On its dock the robot charges through two metal contacts in its plastic back, one 28 mm above the other. Sprung fingers of the dock rub on them at each docking, several times a day. Each carries 5 A at 29 V.

Datum: the floor of the round recess in which the contact sits. The recess is 19 mm across at its floor. The surrounding skin stands 4.9 mm above the floor at the lower contact and 2.9 mm at the upper one; the same part must serve both and stand at least 1 mm proud. Behind the floor is a plastic wall 3 mm thick with a 7.2 mm hole. Inside, a crimped ring terminal for M5, 0.8 mm thick, must be connected, and there is 20 mm of depth behind the floor.

The joint must stay tight for years although plastic creeps. Cleaners wipe the back with wet cloths. 6,000 a year.

Creeping plastic is the danger: a terminal clamped through the wall would loosen and heat up. So the contact has a shoulder. Its 7 mm neck passes the wall and ends 2.9 mm deep, 0.1 mm short of the wall's inner face. The first nut, with its washer, pinches the plastic by that tenth and then stops on metal. The terminal lies between this nut and a second one with a spring washer, so the current's joint is metal only. Washers, nuts and terminal need 14.7 mm from the recess floor; the M5 stem is 17 mm long.

The head gives nothing to hold the contact by while the first nut is tightened: it is round and smooth in a round recess, and a wall moulded 0.1 mm too thin does not grip it at all. So the end of the stem has a slot 1.2 mm wide and 2 mm deep, where a screwdriver holds it while a ring spanner turns the nut. The slot lies within the 2.3 mm that stand out of the second nut.

The head is 18 mm across, which leaves 0.5 mm in the recess, and 6 mm high, so it stands 1.1 mm proud at the lower place and 3.1 mm at the upper. Its rim is chamfered by 1 mm.

Brass C360 conducts well and turns quickly, and nickel plating resists rubbing and wet cloths. A thread relief of 3.8 mm is the thinnest section that carries current: 5 A over 11.3 mm² is 0.44 A/mm².

The part in CadQuery (millimetres):

```python
"""Charging contact. A brass button with an M5 stem. The first nut stops on its shoulder, and the terminal lies between two nuts: no plastic is in the current's joint."""

import cadquery as cq

WALL = 3
CONTACT_D = 18
CONTACT_NECK = 7
CONTACT_STEM = 17
CONTACT_SHOULDER = WALL - 0.1
CONTACT_SLOT = (1.2, 2)  # width and depth; a screwdriver holds the stem here while the first nut is tightened
CONTACT_PROFILE = [(0, -CONTACT_STEM), (2, -CONTACT_STEM), (2.5, 0.5 - CONTACT_STEM), (2.5, -CONTACT_SHOULDER - 2), (1.9, -CONTACT_SHOULDER - 2), (1.9, -CONTACT_SHOULDER),
                   (CONTACT_NECK / 2, -CONTACT_SHOULDER), (CONTACT_NECK / 2, 0), (CONTACT_D / 2, 0), (CONTACT_D / 2, 5), (CONTACT_D / 2 - 1, 6), (0, 6)]

slot = cq.Workplane("XY", origin=(0, 0, -CONTACT_STEM)).box(CONTACT_D, CONTACT_SLOT[0], 2 * CONTACT_SLOT[1])

result = (
    cq.Workplane("XZ")
    .polyline(CONTACT_PROFILE)
    .close()
    .revolve(360, (0, 0, 0), (0, 1, 0))
    .cut(slot)
)
```
